- A glass vessel hangs by its flange in a steel fork that is open at the front. This part closes the opening, supports the flange there and takes one lid screw. It comes off to change the glass.
- Datum: vessel axis and the fork's top face; x to the rear.
- Fork: 4.76 mm thick, slot 206 mm wide. Its tips have M5 threads at x = -85, y = ±111 mm, open from below.
- Side uprights stand under the fork from x = -72 mm rearward.
- A rubber cushion lies on the fork's top face under the 230 mm flange. Its sleeve, 205.4 mm outside, hangs 9 mm down round the neck. Both must find the same support here.
- Lid screw: M6 at x = -126, y = 0, reaching 6.5 mm below the datum. It pulls up with 1 kN at 1.2 N m; the flange presses down beside it.
- Steam at 121 °C, detergent, ethanol.
- 300 a year.

The flange needs its seat at one level in front and at the sides, but the fork's threads are reached from below. So the middle lies level with the fork's top, and both ends step down by one thickness and pass under the tips.

- **Stock:** 4.76 mm 304, like the fork. It is laser-cut, bent, drilled and tapped, tumbled and passivated.
- **Step:** the middle is flat to y = ±78 mm. A 12° slope then drops 4.76 mm in 22 mm, and ends before the tips begin at 103 mm. Between flat and tips the flange has no metal under it for about 45 mm on each side. The lid's six screws press it with 1 kN per 114 mm, or 8.8 N/mm. That bends its glass, 20 mm wide and 13 mm thick, with 8.8 x 45² / 8 = 2200 N mm, which gives 4 MPa; 7 MPa is usually allowed for borosilicate glass.
- **Inner edge:** 103 mm radius, which continues the slot round the cushion's sleeve.
- **Lid screw:** the M6 thread uses the full 4.76 mm. The front edge bulges to x = -140 mm, which leaves 11 mm of metal ahead of the hole.
- **Fixing:** two 5.5 mm holes for M5 screws from below. With these and the lid screw undone, the part draws off to the front.
- **Rear edge:** at x = -74 mm, 2 mm ahead of the uprights.

The model, in CadQuery:

```python
"""Yoke. Closes the fork in front of the glass; its ears are joggled under the fork's tips."""

from math import radians, tan
import cadquery as cq

STAND_R = 151
FORK_T = 4.76
FORK_SLOT = 206
YOKE_FRONT, YOKE_CORNER, YOKE_BACK, YOKE_BEND, YOKE_ANGLE, YOKE_BEND_R = -140, -126, -74, 78, 12, 6
YOKE_EAR = [(-111, 102), (-82, 127), (YOKE_BACK, 127)]
YOKE_SCREWS = [(-85, -111), (-85, 111)]
SCREW_R = 126
SCREW_D = 6
YOKE_TAP = (-SCREW_R, 0)


def yoke_outline(spread=0):
    """The yoke from above; in the flat its ears lie further out by spread."""
    ear = [(YOKE_CORNER, YOKE_BEND), *[(x, y + spread) for x, y in YOKE_EAR]]
    return (
        cq.Workplane("XY")
        .polyline([*ear, *[(x, -y) for x, y in ear[::-1]]])
        .threePointArc((YOKE_FRONT, 0), ear[0])
        .close()
    )


run = FORK_T / tan(radians(YOKE_ANGLE))
miter = FORK_T / 2 * tan(radians(YOKE_ANGLE / 2))
half = [
    (YOKE_BEND + miter, 0),
    (YOKE_BEND + run + miter, -FORK_T),
    (STAND_R, -FORK_T),
    (STAND_R, -2 * FORK_T),
    (YOKE_BEND + run - miter, -2 * FORK_T),
    (YOKE_BEND - miter, -FORK_T),
]

# the joggled sheet: outside of the bends first, then the inside
sheet = (
    cq.Workplane("YZ")
    .polyline([*half, *[(-y, z) for y, z in half[::-1]]])
    .close()
    .extrude(STAND_R, both=True)
)
sheet = (
    sheet.edges("|X")
    .filter(lambda e: abs(e.Center().y) < STAND_R - 1 and abs(e.Center().z + FORK_T) > 1)
    .fillet(YOKE_BEND_R + FORK_T)
)
sheet = (
    sheet.edges("|X")
    .filter(lambda e: abs(e.Center().y) < STAND_R - 1 and abs(e.Center().z + FORK_T) < 0.01)
    .fillet(YOKE_BEND_R)
)

slot = cq.Workplane("XY").circle(FORK_SLOT / 2).extrude(3 * FORK_T, both=True)
tap = cq.Workplane("XY").pushPoints([YOKE_TAP]).circle(SCREW_D / 2).extrude(3 * FORK_T, both=True)
screws = cq.Workplane("XY").pushPoints(YOKE_SCREWS).circle(5.5 / 2).extrude(3 * FORK_T, both=True)

result = (
    sheet.intersect(yoke_outline().extrude(3 * FORK_T, both=True))
    .cut(slot)
    .cut(tap)
    .cut(screws)
)
```
